The upper end of a slide's body is open, and two guide rods pump air in and out of its bores. We want a cover that keeps dirt out but lets those bores breathe.

From the cylinder's axis, the face to cover is 55 mm wide and runs from y -10.5 to y 14, with 10 mm radii at the back corners. Two slots for magnetic switches, 4.2 mm wide, end in it at x ±8.5, y 11.2, and are open to the back; between them a rib 12 mm wide runs on to y 17 and needs no cover. An 18 mm cylinder mouth lies at the origin; its circlip starts 1.5 mm down. The guide bores, 13 mm wide, are at x ±19.5, y 0. Their 12 mm rods rise to 1 mm below the face and move at 300 mm/s. M3 threads are at x ±13, y -7.8, for pan-head screws 5.6 mm wide and 2.4 mm high. The gripper's head stands in front, its back at y -11.5.

Hands touch this cover when the machine is set up. It carries no pressure. +5 to +60 °C; 1,200 a year.

A moulding in PA6-GF30 does this job without machining. It is 4 mm thick, with its upper edge rounded to 1.2 mm for the hands that touch it.

A spigot 17.7 mm across locates it in the cylinder mouth and, at 1.2 mm high, stops 0.3 mm short of the circlip. Cored pockets 2 mm deep, over the cylinder and both guide bores, even out the walls.

Each guide bore breathes through a 2.5 mm hole. A 12 mm rod at 300 mm/s moves about 34 cm³/s, so the air leaves at about 7 m/s: little resistance, through a hole small enough to keep larger chips out.

The two screws sit in counterbores 2.2 mm deep, with 1.8 mm of plastic under their heads. The threads lie so near the front that these counterbores break through that edge by 0.4 mm. The back edge has a notch 24 mm wide and 4 mm deep, which leaves the switch slots uncovered from y 10 back. The underside is the parting face, and 1° of draft on the outer edge and in the pockets lets the cap out. The spigot's outside, the counterbores and the holes are straight, but over no more than 2.2 mm.

CAD program (build123d, mm):

```python
"""Top cap."""

import math
from build123d import *

FRONT_W, REAR_W = 43, 55
FRONT_Y, STEP_Y, BACK_Y = -34.5, -10.5, 14
GUIDE_X = 19.5
DRAFT, CORING_FLOOR_R = 1, 0.7  # of the mouldings
M3_CLEAR = 3.4
FRONT_R, STEP_R, BACK_R = 0.8, 1.5, 10
CAP_SCREW_X, CAP_SCREW_Y = 13, -7.8
CAP_T = 4
CAP_EDGE_R, CAP_NOTCH_W, CAP_NOTCH_DEPTH, CAP_CBORE_D, CAP_CBORE_DEPTH, VENT_D = 1.2, 24, 4, 6.2, 2.2, 2.5
RING_D, RING_H, CORING_D, CORING_DEPTH, GUIDE_CORING_D = 17.7, 1.2, 14.6, 2, 11.5
GUIDES = [(-GUIDE_X, 0), (GUIDE_X, 0)]
CAP_SCREWS = [(-CAP_SCREW_X, CAP_SCREW_Y), (CAP_SCREW_X, CAP_SCREW_Y)]
ON_BASE = (Align.CENTER, Align.CENTER, Align.MIN)


def rounded(corners):
    """A closed outline through (x, y, corner radius)."""
    with BuildSketch(mode=Mode.PRIVATE) as outline:
        with BuildLine():
            FilletPolyline(*[c[:2] for c in corners], radius=[c[2] for c in corners], close=True)
        make_face()
    return outline.sketch


def mirrored(half):
    """The corners of a symmetric outline, from those of its right half."""
    return half + [(-x, y, r) for x, y, r in reversed(half)]


def drafted(outline, start, end, angle=DRAFT):
    """An outline extruded from one height to another, narrowing on its way."""
    way = (0, 0, math.copysign(1, end - start))
    with BuildPart() as prism:
        extrude(outline.moved(Pos(0, 0, start)), amount=abs(end - start), dir=way)
        draft([face for face in prism.faces() if abs(face.normal_at().Z) < 0.5], Plane((0, 0, start), z_dir=way), angle)
    return prism.part


def coring(outline, start, end):
    """A drafted pocket with a rounded floor, which evens a moulding's walls."""
    pocket = drafted(outline, start, end)
    with BuildPart() as core:
        add(pocket)
        fillet(core.faces().sort_by(Axis.Z, reverse=end < start)[-1].edges(), CORING_FLOOR_R)
    return core.part


def disc(d):
    with BuildSketch(mode=Mode.PRIVATE) as outline:
        Circle(d / 2)
    return outline.sketch


BODY_CORNERS = [(FRONT_W / 2, FRONT_Y, FRONT_R), (FRONT_W / 2, STEP_Y, STEP_R), (REAR_W / 2, STEP_Y, STEP_R), (REAR_W / 2, BACK_Y, BACK_R)]


def cap_skin():
    """The top cap as seen from above; z = 0 is the face on the body."""
    notch_y = BACK_Y - CAP_NOTCH_DEPTH
    outline = rounded(mirrored(BODY_CORNERS[2:] + [(CAP_NOTCH_W / 2, BACK_Y, STEP_R), (CAP_NOTCH_W / 2, notch_y, STEP_R)]))
    slab = drafted(outline, 0, CAP_T)
    with BuildPart() as cap:
        add(slab)
        fillet(cap.faces().sort_by(Axis.Z)[-1].edges(), CAP_EDGE_R)
        with Locations(*[(x, y, CAP_T - CAP_CBORE_DEPTH) for x, y in CAP_SCREWS]):
            Cylinder(CAP_CBORE_D / 2, CAP_T, align=ON_BASE, mode=Mode.SUBTRACT)
    return cap.part


skin, pocket, guide_pocket = cap_skin(), coring(disc(CORING_D), -RING_H, CORING_DEPTH), coring(disc(GUIDE_CORING_D), 0, CORING_DEPTH)
with BuildPart() as cap:
    add(skin)
    with BuildSketch():
        Circle(RING_D / 2)
    extrude(amount=-RING_H)  # spigot in the cylinder mouth
    add(pocket, mode=Mode.SUBTRACT)
    with Locations(*GUIDES):
        add(guide_pocket, mode=Mode.SUBTRACT)
        Hole(VENT_D / 2)  # lets the guide bores breathe
    with Locations(*CAP_SCREWS):
        Hole(M3_CLEAR / 2)

result = cap.part
```
